12,000 a year are needed of this part, which carries hot propane at up to 15 bar to and fro through the fins of a small condenser. Each one serves two neighbouring levels, 28 mm apart.

Measure from the outer face of the condenser's left cheek. The two cheeks are 1 mm sheet, 198 mm apart over their outer faces, with round 8 mm holes at both levels. Aluminium fins with 8 mm collars fill the space between them. The part is pushed in from the right on the bench; in the cabinet, 90 mm is free beyond the right cheek.

On the left, each level is connected to a copper tube of 6.5 mm outside diameter. These tubes come from the left and end 1 mm to the right of the datum. Each needs 10 mm of overlap for brazing. Leaks must be kept few, because propane burns. The surrounding air is at 5 to 35 °C before the condenser warms it.

Every joint is a possible propane leak, so two levels share one bent tube. Four such hairpins have eight open ends to braze, all on the left; eight straight tubes would have sixteen, on both sides.

The hairpin is bent from soft copper tube, 7.8 mm outside with a 0.8 mm wall. Copper brazes well, and soft tube can be expanded into the collars and cheeks after it is pushed in. Tube of 8 mm couldn't be pushed in: it would have no play in the 8 mm collars and holes. Tube of 7.8 mm has 0.1 mm a side. A 6.6 mm mandrel then opens the legs to √(6.6² + 7.8² − 6.2²) = 8.1 mm, so that they stretch the collars and grip them; the stiffer cheeks hold them to 8 mm, with a 0.7 mm wall. Opening can shorten the legs by some 5 mm, so they are bent that much longer than the 214 mm needed: 219 mm. At 15 bar the wall sees 1.5 × 6.6 / (2 × 0.7) = 7 MPa, which is little for copper.

The 6.6 mm bore that the mandrel leaves takes the 6.5 mm connecting tubes with 0.05 mm a side for the braze, so the ends need no flaring.

Once opened, the straight legs are 214 mm long. They stand 9 mm out of the left cheek, which gives the 10 mm overlap, and 7 mm out of the right one. The bend, where the tube goes slightly oval, thus stays outside the round holes. Its radius of 14 mm follows from the 28 mm between levels.

The part in CadQuery (millimetres):

```python
"""Condenser hairpin, as bent and pushed in. Its open ends lie at x = 0, 14 mm left of the left cheek's outer face (9 mm once the mandrel has shortened the legs); z = 0 is midway between the two levels."""

import cadquery as cq

PASS_PITCH = 28
HAIRPIN_L = 219  # the mandrel shortens the legs to 214
TUBE_D = 7.8  # slides through the 8 mm collars and holes, then a 6.6 mm mandrel opens the legs
TUBE_WALL = 0.8
d = TUBE_D
leg = HAIRPIN_L

r = PASS_PITCH / 2
path = (
    cq.Workplane("XZ")
    .moveTo(0, -r)
    .lineTo(leg, -r)
    .threePointArc((leg + r, 0), (leg, r))
    .lineTo(0, r)
)
pipe = (
    cq.Workplane("YZ", origin=(0, 0, -r))
    .circle(d / 2)
    .circle(d / 2 - TUBE_WALL)
    .sweep(path)
)

result = pipe
```
